A gearbox drives its customer's machine through this shaft, which slips over the machine's own. z is measured from the gearbox's mounting face toward its rear.
- Ends: z −4 and 65.5.
- Machine side: a 20 mm shaft passes right through, guided in H8 at both ends; 6 mm keyway 22.8 mm over the bore, DIN 472 circlip grooves (21 × 1.1 mm) 11 mm in from each end.
- Bearings: 30 × 47 × 9 mm, inner faces at z 13.5 and 43.5.
- Lip seals for 30 mm: z −3 to 2 and 58.5 to 63.5.
- Driving wheel: 33 mm bore, z 25 to 43, with an 8 × 7 × 16 mm key centred at z 34.5.
- A neighbouring wheel, 55.4 mm across, turns 46 mm away at z 14 to 24.
- Loads: 50 N m either way at 20 rpm; 1500 N radial at z −10; 500 N axial.
- 5,000 a year.

Apart from the keyways, everything here is round about one axis, so the shaft is turned from C45 bar. A shallow hardened skin resists the seal lips, and the seats are ground.

A 35 mm collar stops both the front bearing and the wheel, and clears the neighbouring wheel by 0.8 mm. The wheel's press fit squeezes the bore by up to 0.03 mm, so the bore is relieved to 20.4 mm from z 18 to 50. The two end lands are ground to 20.01–20.03 mm, since the bearings close them slightly.

The wheel's keyseat goes opposite the bore's keyway. On the same side they would meet: 12.8 mm out against 12.5 mm in.

Between its end chamfers, the wall is thinnest, 1.7 mm, where the keyway's corners pass the grinding reliefs. Even as a tube bored to those corners, 26.3 mm inside and 29.7 outside, it bears 50,000/1981 = 25 MPa in torsion and 1500 × 19/990 = 29 MPa in bending.

CAD program (FreeCAD, mm):

```python
"""Hollow shaft."""

import FreeCAD as App
import Part
from FreeCAD import Vector

BOSS_Z = -4
REAR_PAD_Z = 65.5
LEAD_IN = 0.5

B6906_BORE = 30
FRONT_SHOULDER_Z, REAR_SHOULDER_Z = 13.5, 43.5  # the inner faces of the bearings
JOURNAL = B6906_BORE + 0.007  # k5
KEY_W, KEY_H, KEY_LENGTH, KEY_SHAFT_DEPTH = 8, 7, 16, 4  # DIN 6885 A
WHEEL_3_Z, WHEEL_3_BORE, WHEEL_3_GRIP = 25, 33, 0.035
KEY_Z = 34.5
BORE = 20  # H8, with a DIN 6885 keyway
BORE_GROUND = BORE + 0.02
BORE_RELIEF_D, BORE_RELIEF_Z, BORE_RAMP = 20.4, (18, 50), 1  # between the lands, where the wheel closes the bore by up to 0.03
KEYWAY_W, KEYWAY_DEPTH = 6, 2.8
CLIP_GROOVE_D, CLIP_GROOVE_W, CLIP_GROOVE_IN = 21, 1.1, 11  # DIN 472, for a 20 mm circlip
CLIP_GROOVES = [BOSS_Z + CLIP_GROOVE_IN, REAR_PAD_Z - CLIP_GROOVE_IN - CLIP_GROOVE_W]
RELIEF = 1.3
RELIEF_DEPTH = 0.15


def relief(d, end):
    """The wheel's run-out beside a ground seat."""
    return d - 2 * RELIEF_DEPTH, end, 0, 0


# each step: diameter, end, front chamfer, back chamfer
HOLLOW_SHAFT = (BOSS_Z, [
    (JOURNAL, FRONT_SHOULDER_Z - RELIEF, 0.4, 0),
    relief(B6906_BORE, FRONT_SHOULDER_Z),
    (35, WHEEL_3_Z, 0.5, 0.2),
    relief(WHEEL_3_BORE, WHEEL_3_Z + RELIEF),
    (WHEEL_3_BORE + WHEEL_3_GRIP, REAR_SHOULDER_Z, 0, 0.4),
    relief(B6906_BORE, REAR_SHOULDER_Z + RELIEF),
    (JOURNAL, REAR_PAD_Z, 0, 0.4),
])


def shaft_outline(shaft):
    """The (radius, z) points along a stepped shaft."""
    z, points = shaft[0], []
    for d, end, front, back in shaft[1]:
        r = d / 2
        points += [(r - front, z), (r, z + front), (r, end - back), (r - back, end)]
        z = end
    return list(dict.fromkeys((round(r, 6), round(z, 6)) for r, z in points))


def keyseat():
    """The face of the wheel's keyseat, on its floor."""
    x = -(WHEEL_3_BORE / 2 - KEY_SHAFT_DEPTH)
    r = KEY_W / 2
    low, high = KEY_Z - KEY_LENGTH / 2 + r, KEY_Z + KEY_LENGTH / 2 - r
    a, b = Vector(x, -r, low), Vector(x, -r, high)
    c, d = Vector(x, r, high), Vector(x, r, low)
    edges = [
        Part.LineSegment(a, b).toShape(),
        Part.Arc(b, Vector(x, 0, high + r), c).toShape(),
        Part.LineSegment(c, d).toShape(),
        Part.Arc(d, Vector(x, 0, low - r), a).toShape(),
    ]
    return Part.Face(Part.Wire(edges))


def bore_outline():
    """The wall of the hollow shaft's bore: a land with a circlip groove at each end, and a relief between them."""
    r, (start, end) = BORE_GROUND / 2, BORE_RELIEF_Z
    front, rear = ([(r, z), (CLIP_GROOVE_D / 2, z), (CLIP_GROOVE_D / 2, z + CLIP_GROOVE_W), (r, z + CLIP_GROOVE_W)] for z in CLIP_GROOVES)
    middle = [(r, start), (BORE_RELIEF_D / 2, start + BORE_RAMP), (BORE_RELIEF_D / 2, end - BORE_RAMP), (r, end)]
    return [(r + LEAD_IN, BOSS_Z), (r, BOSS_Z + LEAD_IN), *front, *middle, *rear, (r, REAR_PAD_Z - LEAD_IN), (r + LEAD_IN, REAR_PAD_Z)]


points = [Vector(r, 0, z) for r, z in shaft_outline(HOLLOW_SHAFT) + bore_outline()[::-1]]
section = Part.Face(Part.makePolygon(points + points[:1]))
shaft = section.revolve(Vector(0, 0, 0), Vector(0, 0, 1), 360)

keyway = Part.makeBox(BORE / 2 + KEYWAY_DEPTH, KEYWAY_W, REAR_PAD_Z - BOSS_Z, Vector(0, -KEYWAY_W / 2, BOSS_Z))
shaft = shaft.cut(keyway)
shaft = shaft.cut(keyseat().extrude(Vector(-KEY_H, 0, 0)))

result = shaft
Part.show(result)
```
